When one pole of our two-pole breaker trips, the other has to follow. Each pole has a trip lever with a socket for this: bore 1.6 mm, 4.4 mm long, the two in line. Taking the outer end of the first socket as zero, the first ends at 4.4 mm and the second runs from 18 to 22.4 mm.

Your part joins them through openings in the two case walls between. These pass a body of at most 2.2 mm diameter through the whole swing. It has to push the second lever with about 0.5 N and must not fall out of either socket once the poles are closed. There can be 400 V between the poles. It is dropped in by machine, either end first. 500,000 a year.

With 400 V between the poles the part must insulate, and with 0.5 N to carry it can be plastic. I mould it in glass-filled PA6 as a plain stepped rod, 22.4 mm long and the same at both ends, so the machine need not orient it.

The ends are 1.5 mm in diameter and 4.5 mm long, with 0.1 mm play so that they turn freely in the sockets. The middle is 2 mm thick and 13.4 mm long, from 4.5 to 17.9 mm, which is 0.2 mm less than the distance between the facing sockets. Its two shoulders stop against them, so the rod is captive without a clip, and it still passes the wall openings. With a middle of the full 13.6 mm it would have no end play of its own. The levers can give way sideways, the first by 0.15 mm and the second by 0.1 mm, 0.25 mm together. Eight lengths add up here, of the rod, two levers, a rocker and four case halves: at ±0.05 mm each they can take 0.4 mm, and then such a rod would wedge between the levers and brake the trip. The shorter middle adds 0.2 mm and makes 0.45 mm of play in all, so that 0.05 mm is left at worst; even with the levers fully apart, about 4 mm of each end stays in its socket.

If one socket held the rod rigidly, the bending at its shoulder would be 0.5 × 13.6 = 7 N mm. Over 0.33 mm³ that is about 21 MPa, low for this material.

CAD program (FreeCAD, mm):

```python
"""Coupler. Passes the inner walls, so that either trip lever turns the other; its shoulders keep it between their sockets."""

import FreeCAD as App
import Part
from FreeCAD import Vector

pitch = 18
coupler_d = 1.6
socket_z = (1.5, 5.9)
end_play = 0.2  # between shoulders and sockets, both ends together

r, t = coupler_d / 2 - 0.05, socket_z[1] - socket_z[0]

pin = Part.makeCylinder(r, pitch + t)
shoulders = Part.makeCylinder(1, pitch - t - end_play, Vector(0, 0, t + end_play / 2))

result = pin.fuse(shoulders).removeSplitter()
Part.show(result)
```
